Rod forces from a front damper should reach the truck's frame softly. Your part is the cushion between the rod's steel sleeve and the pressed plate on the frame.

Datum is the underside of the plate's floor. The floor is 3.5 mm thick with a 30 mm hole, flat out to 39 mm diameter, then bending up with an inside radius of 5 mm and rising outwards at about 35°. The sleeve is 18 mm outside and runs from 11 mm below the datum to 19.5 mm above it. Steel washers, 56 mm across, are clamped against both its ends.

The rod pulls down with up to 10 kN and pushes up with up to 7 kN. It also tilts a little as the suspension moves. There must be no rattle when the load reverses. The frame's opening above is 65 mm across. Temperatures go well below freezing. 12,000 a year.

Natural rubber stays springy in the cold and bonds well to steel, so it is moulded and cured directly round the plate's floor and the sleeve. One moulding then forms both cushions, joined through the 30 mm hole, and cannot shift.

The pad above the floor takes the downward pull and the one below takes the push. Both stand 0.8 mm proud of the sleeve's ends. Tightening the washers down to the sleeve squeezes them, so neither side goes slack when the force reverses.

The outside swells from 48 mm at the ends to 52 mm where the rubber meets the sloping wall. That slope supports it from the side, while the washers still overlap it and the 65 mm opening leaves room to bulge. The radial thickness of 17 mm lets the sleeve tilt, and is thin enough to cure right through.

The model, in CadQuery:

```python
"""Mount rubber. Bonded round the floor of the shell's well and to the sleeve; the washers squeeze its crowns.
Its origin is the sleeve's lower end, 11 mm below the underside of the floor."""

from math import hypot
import cadquery as cq

shell_t, shell_z, shell_h, shell_corner = 3.5, 519, 23, 5  # the pressed plate: thickness, level of its rim, height, inside bend radius
well_d, well_floor_d, well_h, shell_hole = 76, 44, 11, 30  # steep, to carry the rod's pull
rubber_d, rubber_below, rubber_above, rubber_squeeze = 52, 11, 16, 0.8
sleeve_d = 18
plate_z = shell_z + shell_h - shell_t
sleeve_z = plate_z - well_h - rubber_below
sleeve_len = rubber_below + shell_t + rubber_above


def section(*corners):
    """A half section to revolve about z, through corners (r, z) or (r, z, fillet radius)."""
    points = [c[:2] for c in corners]
    sketch = cq.Sketch().polygon(points + points[:1])
    for r, z, radius in (c for c in corners if len(c) == 3):
        sketch = sketch.reset().vertices(cq.selectors.NearestToPointSelector((r, z, 0))).fillet(radius)
    return sketch.reset()


def well_skin(t):
    """Corners of the well's underside (t = 0) or top (t = shell_t), from the plate to the hole in the floor."""
    run = (well_d - well_floor_d) / 2
    shift = t * (hypot(run, well_h) - run) / well_h
    return [(well_d / 2 - shift, t),
            (well_floor_d / 2 - shift, t - well_h, shell_corner + shell_t - t), (shell_hole / 2, t - well_h)]


def make_well():
    """The well of the mount shell. Its origin is level with the underside of the flat round the well, 11 mm above the underside of the floor."""
    profile = section(*well_skin(shell_t), *well_skin(0)[::-1])
    return cq.Workplane("XZ").placeSketch(profile).revolve(360, (0, 0), (0, 1))


r, s, lift = rubber_d / 2, sleeve_d / 2, plate_z - sleeve_z
widest = lift - well_h * (well_d - rubber_d) / (well_d - well_floor_d) + shell_t / 2
profile = section(
    (s, 1), (s + 3, -rubber_squeeze, 2), (r - 2, -rubber_squeeze, 2), (r, widest), (r - 2, sleeve_len + rubber_squeeze, 2),
    (s + 3, sleeve_len + rubber_squeeze, 2), (s, sleeve_len - 1))
rubber = (
    cq.Workplane("XZ")
    .placeSketch(profile)
    .revolve(360, (0, 0), (0, 1))
    .cut(make_well().translate((0, 0, lift)))
)

result = rubber
```
